- Keeps the four coils of a 24 V fan motor off the steel core, on one half of the core's thickness. A second insulator covers the other half. The two meet at the core's mid-plane, which is the datum.
- Core: ends 6 mm from the datum. Its yoke is 26 mm square, with four teeth 8 mm wide at 90°. The flat inner faces of the pole shoes lie 22 mm from the axis and reach at least 14 mm to each side of a tooth's centre line.
- The part slides on along the axis. A flyer then winds 125 turns of 0.425 mm enamelled wire round each tooth and both insulators. Copper can fill at most half of the winding's section.
- A 20 mm bearing tube ends 7 mm from the datum, and the rotor's 9 mm hub reaches in towards it. The rest of the rotor turns beyond 18.5 mm and outside a radius of 26.5 mm.
- It touches warm windings, so it must be self-extinguishing to V-0.
- 30,000 a year.

The winding sets the sizes. At half fill, 125 turns of 0.142 mm² need 125 x 0.142 / 0.5 = 35.5 mm². Between yoke and shoes there is room for a bay 6.9 mm long, so a build of 5.5 mm gives 38 mm².

The part is injection moulded in PA6 V0, which fills 1 mm walls and is tough enough for the wire's pull. About 1 mm of plastic lies on the top and sides of each tooth. The edges that the wire bends over have a 1 mm radius, to spare its enamel.

The walls at yoke and shoes rise to 12.5 mm: 6 of core, 1 of plastic and 5.5 of wire. The outer walls are 22 mm wide, against 21.1 mm for the coil, so no turn can touch a shoe.

The middle stays open at the yoke's size, which clears the bearing tube and the rotor's hub. All walls have 0.5° of draft and pull straight, so the mould needs no slides. The tall walls thin to 0.8 mm at their tips.

The part in CadQuery (millimetres):

```python
"""Insulator."""

import cadquery as cq

POLES = 4
CORE_R = 27.7
STACK = 12
YOKE = 26
TOOTH = 8
SHOE_X = 22
LINER, COIL_BUILD = 1, 5.5


def forward(z):
    """A sketch plane at height z that extrudes down, towards the core's mid-plane at z = 0."""
    return cq.Plane(origin=(0, 0, z), xDir=(-1, 0, 0), normal=(0, 0, -1))


def tooth_channels():
    along_x = cq.Workplane("XY").rect(2 * CORE_R, TOOTH + 0.15).extrude(STACK / 2, taper=0.5)
    along_y = cq.Workplane("XY").rect(TOOTH + 0.15, 2 * CORE_R).extrude(STACK / 2, taper=0.5)
    return along_x.union(along_y)


height = STACK / 2 + LINER + COIL_BUILD

arm_length = SHOE_X - YOKE / 2 - LINER
arms = (
    cq.Workplane("XY")
    .polarArray((YOKE / 2 + SHOE_X) / 2, 0, 360, POLES)
    .rect(arm_length, TOOTH + 2 * LINER + 0.1)
    .extrude(STACK / 2 + LINER, taper=0.5)
    .faces(">Z")
    .edges()
    .filter(lambda e: e.Length() < arm_length)
    .fillet(LINER)
)

sleeve = (
    cq.Workplane("XY")
    .rect(YOKE + 2 * LINER + 0.1, YOKE + 2 * LINER + 0.1)
    .extrude(height, taper=0.5)
)
flanges = (
    cq.Workplane("XY")
    .polarArray(SHOE_X - LINER / 2 - 0.05, 0, 360, POLES)
    .rect(LINER, TOOTH + 2 * LINER + 2 * COIL_BUILD + 1)
    .extrude(height, taper=0.5)
)
bore = cq.Workplane(forward(height)).rect(YOKE + 0.3, YOKE + 0.3).extrude(height, taper=0.5)

insulator = sleeve.union(arms).union(flanges).cut(bore).cut(tooth_channels())

result = insulator
```
